Under each motor of a drone sits a round speed controller, open from below. It needs a cover. Datum: motor axis, with z = 0 at the flat underside of the motor mount.

- The mount is 70 mm across, with a round recess of 62 mm for the controller.
- Four lugs on the mount, 35.5 mm from the axis at 45° to the arm, have 3.4 mm holes and are 6 mm thick under the screw head.
- Towards the hub, a solid neck 33 mm wide begins 31 mm from the axis and hangs down to z = −17.
- Keep 12 mm free below z = 0 for components.
- Environment: rain, grass, vibration. Water that gets in must get out.
- The cover carries only its own weight and light knocks.
- It comes off whenever a controller is changed.
- 60 a year.

Sixty covers a year do not pay for a mould, so I print them in PA12 powder, which needs no supports inside the cup.

The cover is a cup 69 mm across and 15 mm deep with 1.8 mm walls. That leaves 13.2 mm inside for the components. A 4 mm radius rounds the lower edge.

On the hub side the neck already closes the pod, so the wall is cut away there, 33.6 mm wide, which gives 0.3 mm of play on each side. The floor runs on to 30.7 mm from the axis, just short of the neck.

Four bosses, 7 mm wide and 9 mm high, meet the lugs. Their 2.3 mm pilot holes are 8 mm deep and take 2.9 × 13 mm tapping screws, which reach 7 mm into the nylon. A 3 mm hole in the middle of the floor drains water.

The model, in CadQuery:

```python
"""Pod cover."""

import math
import cadquery as cq

POD_ROOM_D = 62
POD_BOTTOM = -15
LUG_R = 35.5
SLEEVE_D = 33
COVER_D, COVER_WALL, COVER_BOSS_D, COVER_BOSS_H, COVER_PILOT_D, COVER_PLAY = 69, 1.8, 7, 9, 2.3, 0.3


def polar(radius, angle):
    return radius * math.cos(math.radians(angle)), radius * math.sin(math.radians(angle))


def diagonal(radius):
    return [polar(radius, angle) for angle in (45, 135, 225, 315)]


cover = (
    cq.Workplane("XY")
    .circle(COVER_D / 2)
    .extrude(POD_BOTTOM)
    .faces("<Z")
    .edges()
    .fillet(4)
    .faces(">Z")
    .shell(-COVER_WALL)
)
bosses = (
    cq.Workplane("XY")
    .pushPoints(diagonal(LUG_R))
    .circle(COVER_BOSS_D / 2)
    .extrude(-COVER_BOSS_H)
)
sleeve_gap = (
    cq.Workplane("XY")
    .moveTo(-COVER_D / 2, 0)
    .rect(COVER_D, SLEEVE_D + 2 * COVER_PLAY)
    .extrude(POD_BOTTOM)
    .cut(cq.Workplane("XY").circle(POD_ROOM_D / 2 - COVER_PLAY).extrude(POD_BOTTOM))
)

result = (
    cover.union(bosses)
    .pushPoints(diagonal(LUG_R))
    .hole(COVER_PILOT_D, COVER_BOSS_H - 1)
    .cut(sleeve_gap)
    .pushPoints([(0, 0)])
    .hole(3)  # drain
)
```
